- Sits across the front of a knee frame, takes the knee's straight-leg stop, and houses its circuit board.
- Datum: knee axis; x across, y forward, z up.
- Frame: cheeks 50.2 mm apart; a curved front wall, its inside at y = 42.8 in the middle; four ribs with tops at z = 2, at (±21.4, 25) and (±12, 38.6). The first pair is tapped M2.
- Two rubber buffers, 13 mm across and 4 mm high, at (±12.5, 31), tops at z = 13.5. Each is pressed with 1.6 kN.
- Charging socket M6 x 0.5 at (0, 30.8), its flange seated at z = 8.5. Its cap has a 5 mm strap, which runs to the front at 60° from x, and under that a 1.6 mm tether, 9 mm from the socket's axis.
- Board 31 x 46 x 1.2 mm, upright, top edge at z = 1.5, front face at y = 27.5, M2 screws at (±11, -2). It goes in from behind, under a gasketed cover. Five leads enter. Its beeper sounds through a hole in the front at x = 6, z = -25.5, where a 6 mm stick-on mesh keeps water out.
- The hub turning behind has a 17 mm radius. A web rises from its front, leaning from y = 17 to y = 18, and runs with a 6.5 mm radius into the plate that lands on the buffers.
- Damp. 4,000 a year.

The stop load and the board want the same place, so one milled piece serves both: a thick plate on the ribs, with a thin-walled box under it.

The plate is 9 mm thick, 7.5 mm under the buffers. Each buffer lies 4 mm inside the line between two ribs 16.5 mm apart. Along that line 1.6 kN gives about 6.3 Nm. Over a strip 13 mm wide that is 52 MPa, low for 7075. The buffers sit 1.5 mm deep in pockets, which hold them sideways. The M2 screws only keep the plate on its ribs.

The box opens to the rear, and its side walls are 1.5 mm thick. Two posts carry the board's screws and two rests back its lower corners. Leads pass through 2.5 mm notches, which can be filled with sealant. A sloped lip at the top hooks the cover, so its two screws can sit at the bottom, below the hub. The piece is pocketed from behind, shaped from the front and finished from above. The inner edges where the plate overhangs the box's sides have a 1.5 mm radius, because a cutter from the front can't leave them sharp. The ribs begin 1.8 mm from the box, so the radius clears them by 0.3 mm.

The part in CadQuery (millimetres):

```python
"""Stop bridge. Here the knee axis lies at z = 430; only PLATE_Z counts from the axis itself."""

import math
import cadquery as cq

KNEE_Z = 430
PLATE_Z = (13.5, 17)
BRIDGE_Z, BRIDGE_HALF = (432, 441), [(24.3, 21), (23.6, 28.5, 20), (18.8, 36.6, 15), (13, 40.4, 15), (5, 42.2, 15)]
BRIDGE_SCREW, BRIDGE_STEP = (21.4, 25), (5, 3.5)
BUMPER_AT, BUMPER_D, BUMPER_HEIGHT = (12.5, 31), 13, 4
JACK_Y = 30.8
JACK_Z = 438.5
JACK_THREAD = (6, 0.5)
JACK_WELL = 10
TETHER_AT = 9
TETHER_HOLE = 2
PORT_STRAP = 5
PORT_STRAP_BEARING = 60
HOUSING_HALF, HOUSING_WALL, HOUSING_FLOOR = 17.5, 1.5, (378, 385)
HOUSING_FRONT = [(30, HOUSING_FLOOR[0]), (35.2, 400)]  # y, z
HOUSING_LEVELS = [(30, HOUSING_FLOOR[1]), (34, 399)]  # room in front of the board: as far as y, from z up
HOUSING_ROOT = 1.5  # the cutter's radius between the box's sides and the plate; the frame's ribs begin 1.8 from the box
POST_Y, POST, BOARD_REST = 27.5, (9, 8), (3, 3)  # two posts carry the board, and two rests back its lower corners
BOARD_SCREW = (11, 428)
LEAD_NOTCH, FLOOR_LEADS, FLOOR_LEAD_Y = 2.5, (-9.9, 0, 9.9), 24.7  # leads are bedded in silicone where they enter
SIDE_LEADS, SIDE_LEAD_Y = (407, 414.5), 22.2  # z of the cell's on the left, of the angle sensor's on the right
COVER_WALL = 1.8
COVER_FEET = (14.2, (381.3, 435.8))
HOOK_HALF, HOOK_ROOT, HOOK_TIP = 12, 439.3, 437.2  # the cover's bevelled top slides under a dovetail lip; its two screws lie below the hub
VENT_AT = (6, 404.5)
VENT_HOLE = 2.5
GASKET_GAP = 0.7


def rounded(workplane, points):
    """Draws a closed outline through corners (x, y) or (x, y, radius)."""
    spots, runs = [cq.Vector(*p[:2]) for p in points], []
    for k, (p, at) in enumerate(zip(points, spots)):
        if len(p) < 3:
            runs.append((at,))
            continue
        a, b = (spots[k - 1] - at).normalized(), (spots[(k + 1) % len(spots)] - at).normalized()
        half = a.getAngle(b) / 2
        runs.append((at + a * (p[2] / math.tan(half)), at + (a + b).normalized() * (p[2] / math.sin(half) - p[2]), at + b * (p[2] / math.tan(half))))
    last = runs[0][0]
    workplane = workplane.moveTo(last.x, last.y)
    for run in runs:
        if (run[0] - last).Length > 1e-6:
            workplane = workplane.lineTo(run[0].x, run[0].y)
        if len(run) == 3:
            workplane = workplane.threePointArc((run[1].x, run[1].y), (run[2].x, run[2].y))
        last = run[-1]
    return workplane.close()


def both_sides(half):
    return [*half, *((-p[0], *p[1:]) for p in reversed(half))]


def drilling(at, d, depth, thread, thread_depth, point=118):
    """A hole drilled along +y, with its point; the thread is drawn at its major diameter."""
    tip = depth + d / 2 / math.tan(math.radians(point / 2))
    return (
        cq.Workplane("XY")
        .polyline([(0, 0), (thread / 2, 0), (thread / 2, thread_depth), (d / 2, thread_depth), (d / 2, depth), (0, tip)])
        .close()
        .revolve(360, (0, 0), (0, 1))
        .translate(at)
    )


HOUSING_RIM = BRIDGE_HALF[0][1]
COVER_HOLES = [(side * COVER_FEET[0], COVER_FEET[1][0]) for side in (-1, 1)]
COVER_BACK = GASKET_GAP + COVER_WALL


def rear_view(y):
    """Sketches on it are in x and z, and are extruded backward."""
    return cq.Workplane("XZ", origin=(0, y, 0))


def housing_pockets():
    """Outline and floor of the board's pocket, and of the two levels in front of the board."""
    x, top, r = HOUSING_HALF - HOUSING_WALL, BRIDGE_Z[0], 2.6
    post = [(x, top - POST[1], r), (x - POST[0], top - POST[1]), (x - POST[0], top, r)]
    (shallow, floor), (deep, step) = HOUSING_LEVELS
    rest = [(x - BOARD_REST[0], floor, r), (x - BOARD_REST[0], floor + BOARD_REST[1]), (x, floor + BOARD_REST[1], r)]
    return [(both_sides(half), y) for half, y in (([(x, floor, r), (x, top, r)], POST_Y), (rest + post, shallow), ([(x, step, r), *post], deep))]


low, high = BRIDGE_Z
part = rounded(cq.Workplane("XY", origin=(0, 0, low)), both_sides(BRIDGE_HALF)).extrude(high - low)

housing = (
    cq.Workplane("YZ")
    .polyline([(HOUSING_RIM, HOUSING_FLOOR[0]), *HOUSING_FRONT, (HOUSING_FRONT[1][0], low), (HOUSING_RIM, low)])
    .close()
    .extrude(HOUSING_HALF, both=True)
)
root = [(HOUSING_HALF, low - HOUSING_ROOT), (HOUSING_HALF, low, HOUSING_ROOT), (HOUSING_HALF + HOUSING_ROOT, low), (HOUSING_HALF + HOUSING_ROOT, low + HOUSING_ROOT)]
roots = rounded(rear_view(HOUSING_FRONT[1][0]), both_sides(root)).extrude(HOUSING_FRONT[1][0] - HOUSING_RIM)
hook = (
    cq.Workplane("YZ")
    .polyline([
        (HOUSING_RIM, HOOK_ROOT),
        (HOUSING_RIM, high),
        (HOUSING_RIM - COVER_BACK, high - COVER_BACK),
        (HOUSING_RIM - COVER_BACK, HOOK_TIP),
        (HOUSING_RIM - HOOK_ROOT + HOOK_TIP, HOOK_TIP),
    ])
    .close()
    .extrude(HOOK_HALF, both=True)
)  # the lip's top slopes to clear the hub's web
part = part.union(housing).union(roots).union(hook)

for pocket, y in housing_pockets():
    part = part.cut(rounded(rear_view(y), pocket).extrude(y - HOUSING_RIM))

# Where each lead passes the housing's wall
floor_notches = (
    rear_view(FLOOR_LEAD_Y + LEAD_NOTCH / 2)
    .pushPoints([(x, sum(HOUSING_FLOOR) / 2) for x in FLOOR_LEADS])
    .rect(LEAD_NOTCH, 10)
    .extrude(6)
)
side_notches = (
    rear_view(SIDE_LEAD_Y + LEAD_NOTCH / 2)
    .pushPoints([(side * (HOUSING_HALF - HOUSING_WALL / 2), z) for side, z in zip((-1, 1), SIDE_LEADS)])
    .rect(10, LEAD_NOTCH)
    .extrude(6)
)
vent = rear_view(HOUSING_FRONT[1][0]).pushPoints([VENT_AT]).circle(VENT_HOLE / 2).extrude(3)
part = part.cut(floor_notches).cut(side_notches).cut(vent)

for x, z in COVER_HOLES:
    part = part.cut(drilling((x, HOUSING_RIM, z), 1.6, 5.5, 2, 4.6))
for side in (-1, 1):
    part = part.cut(drilling((side * BOARD_SCREW[0], POST_Y, BOARD_SCREW[1]), 1.6, 5.5, 2, 4.6))
    bumper = (
        cq.Workplane("XY", origin=(side * BUMPER_AT[0], BUMPER_AT[1], KNEE_Z + PLATE_Z[0] - BUMPER_HEIGHT))
        .circle(BUMPER_D / 2 + 0.1)
        .extrude(BUMPER_HEIGHT)
    )
    step = (
        cq.Workplane("XY")
        .box(BRIDGE_STEP[0] + 8, BRIDGE_STEP[0] + 4, BRIDGE_STEP[1], centered=(True, True, False))
        .edges("|Z")
        .fillet(BRIDGE_STEP[0] / 2)
        .translate((side * (BRIDGE_SCREW[0] + 4), BRIDGE_SCREW[1] - 2, high - BRIDGE_STEP[1]))
    )
    screw = cq.Workplane("XY", origin=(side * BRIDGE_SCREW[0], BRIDGE_SCREW[1], low)).circle(1.2).extrude(high - low)
    part = part.cut(bumper).cut(step).cut(screw)

# From above: a round over the charging socket, and a strip from there to the front
port_way = (
    cq.Workplane("XY", origin=(0, JACK_Y, JACK_Z))
    .transformed(rotate=(0, 0, PORT_STRAP_BEARING))
    .circle(JACK_WELL / 2)
    .extrude(high - JACK_Z)
    .moveTo(0, 0)
    .rect(20, PORT_STRAP + 1, centered=(False, True))
    .extrude(high - JACK_Z)
)
port_holes = (
    cq.Workplane("XY", origin=(0, JACK_Y, low))
    .transformed(rotate=(0, 0, PORT_STRAP_BEARING))
    .circle(JACK_THREAD[0] / 2)
    .moveTo(TETHER_AT, 0)
    .circle(TETHER_HOLE / 2)
    .extrude(high - low)
)
part = part.cut(port_way).cut(port_holes)

result = part
```
